Under the 4 mm steel floor plate of a hospital robot, this part carries the suspension's load from both sides into two upright webs, whose outer faces stand 82 mm from the centreline. On top of the plate a pair of welded lugs stands at each side, from 153 to 204 mm out and 36 mm long fore and aft, all centred on one cross line; each pair pushes up with 500 N in steady driving and with twice that over a door sill. The plate ends 212 mm from the centreline, its underside is 30 mm above a floor that is mopped daily, 20 mm of that must stay free, and 200 are needed a year.

The load acts 178.5 mm out and the web stands at 82 mm, so 1,000 N bends the part with 96.5 Nm. A flat bar of 50 × 8 mm has a section modulus of 533 mm³ and sees 181 MPa. S235 bears that even without help from the floor plate.

One bar runs right across, so the moments of the two sides meet in it between the webs. At 410 mm it ends just beyond the outer lugs. Its 50 mm width leaves 7 mm on each side of a lug, and its 8 mm depth leaves 22 mm above the ground.

The shape is a plain length of stock, so it is sawn, with no holes or bends. Mild steel welds to the floor plate, and the powder coat of the finished chassis keeps mop water off.

CAD program (FreeCAD, mm):

```python
"""Pivot beam."""

import FreeCAD as App
import Part
from FreeCAD import Vector

PIVOT_BEAM = (410, 50, 8)

length, width, height = PIVOT_BEAM
beam = Part.makeBox(length, width, height, Vector(-length / 2, -width / 2, -height / 2))

result = beam
Part.show(result)
```
